Top plate of a PCR instrument's clamping frame: a sprung 105 °C cover hangs under it and a camera looks down through it. Positions (x, y) are in mm from the tube plate's centre.
- Four 16 mm posts at (±94, -145) and (±94, 185), with 9.97 x 5 spigots and M6 threads.
- 240 N upward, mostly through springs at (±36, ±74), 10 wide and 15 long; the cover lies 8 below. A 5 mm shoulder screw runs in each.
- Lens 86 x 122 x 2 at (0, 0), clear over 68 x 104.
- Shaft bearing 12 x 28 x 8 at (80, 140), from below.
- Air from above for a 92 mm fan at (0, -135).
- Optics: M4 at (±79, -60), (±79, 100). Cover guard: M4 at (±30, ±93). Tray stop: M5 at (-70.5, -75.5). Sensor: M8 x 1 at (96, -112).
- 500 a year.

The deck takes the clamping force to four posts and also positions a shaft and a lens. I mill it from 10 mm 6061 plate after laser cutting the outline, because the seats need controlled depths and positions.

Taking 240 N midway between post rows 330 mm apart, the moment is 240 x 330 / 4 = 19,800 N·mm. Beside the lens pocket 125 mm of full thickness remain, so the stress is 19,800 / (125 x 10² / 6) = 9.5 N/mm².

Post, bearing and spring seats are all in the underside and are cut in one set-up. The spring seats are 7 mm deep, which with the 8 mm gap gives the springs their 15 mm. Their 5.6 mm guide holes leave 0.3 mm round each screw; the hot cover grows only 0.16 mm there.

The 76 x 112 mm window leaves the lens a 5 mm ledge. A notch 100 mm wide in the front edge lets air down to the fan. Black anodising cuts stray reflections.

CAD program (build123d, mm):

```python
"""Deck."""

from build123d import *

FAN = 92
HEADROOM = 15
NEST_DEPTH = 4
NEST_Z = 222
TRAY = (170, 127)
TRAY_T = 6
TRAY_AT = (140, -80)
ARM_Z = NEST_Z + NEST_DEPTH - 2 * TRAY_T
PIVOT = (-TRAY_AT[1], TRAY_AT[0])
SLAB = 10
SPIGOT_SEAT = (10, 6)
POSTS = [(x, y) for x in (-94, 94) for y in (-145, 185)]
PLATEN_Z, PLATEN_T, SEAL_T, WINDOW = NEST_Z + HEADROOM, 8, 8, (76, 112)
DUCT_Y = -135
SHUTTER_TAB = (96, -112)
DECK_Z = PLATEN_Z + PLATEN_T + SEAL_T
GUARD_HOLES = [(x, y) for x in (-30, 30) for y in (-93, 93)]
SPRINGS, SPRING_SEAT, SPRING_HOLE, GUIDE_HOLE = [(x, y) for x in (-36, 36) for y in (-74, 74)], 7, 11, 5.6  # the guides leave the hot platen room to grow
BEARING = (12, 28, 8)
SHAFT_HOLE = 20
BEARING_SEAT = BEARING[1] + 0.02
CAM, CAM_THROW = (14, DECK_Z - ARM_Z + 2), 1.5  # the eccentric stop, set with a plate seated in the block
CAM_AT = (-(TRAY[1] + CAM[0]) / 2, -74 - CAM_THROW)
FRESNEL = (86, 122, 2)
BOX_FEET = [(x, y) for x in (-79, 79) for y in (-60, 100)]
CUT = Mode.SUBTRACT
CLEAR = {3: 3.4, 4: 4.5, 5: 5.5, 6: 6.6}


def pins(plane, points, d, depth):
    """Cutters for holes that go down from plane."""
    return [Solid.make_cylinder(d / 2, depth, Plane(plane.from_local_coords(p), z_dir=-plane.z_dir)) for p in points]


def slab():
    with BuildPart(mode=Mode.PRIVATE) as plate:
        with BuildSketch():
            with Locations((0, (POSTS[0][1] + POSTS[1][1]) / 2)):
                RectangleRounded(2 * POSTS[2][0] + 24, POSTS[1][1] - POSTS[0][1] + 24, 6)
        extrude(amount=SLAB)
        add(pins(Plane.XY.offset(SLAB), POSTS, CLEAR[6], SLAB) + pins(Plane.XY.offset(SLAB), [PIVOT], SHAFT_HOLE, SLAB), mode=CUT)
    return plate.part


top = Plane.XY.offset(SLAB)
with BuildPart() as deck:
    add(slab())
    with BuildSketch():
        RectangleRounded(*WINDOW, 6)
        with Locations((0, DUCT_Y - 14)):  # air for the sink's fan
            RectangleRounded(FAN + 8, FAN, 10)
    extrude(amount=SLAB, mode=CUT)
    with BuildSketch(top):
        RectangleRounded(FRESNEL[0] + 1, FRESNEL[1] + 1, 6)
    extrude(amount=-FRESNEL[2], mode=CUT)
    add(pins(top, SPRINGS, GUIDE_HOLE, SLAB) + pins(top, BOX_FEET + GUARD_HOLES, 4, SLAB) + pins(top, [CAM_AT], 5, SLAB) + pins(top, [SHUTTER_TAB], 8, SLAB), mode=CUT)
    add(pins(Plane.XY.offset(SPIGOT_SEAT[1]), POSTS, *SPIGOT_SEAT), mode=CUT)
    add(pins(Plane.XY.offset(SPRING_SEAT), SPRINGS, SPRING_HOLE, SPRING_SEAT) + pins(Plane.XY.offset(BEARING[2]), [PIVOT], BEARING_SEAT, BEARING[2]), mode=CUT)

result = deck.part
```
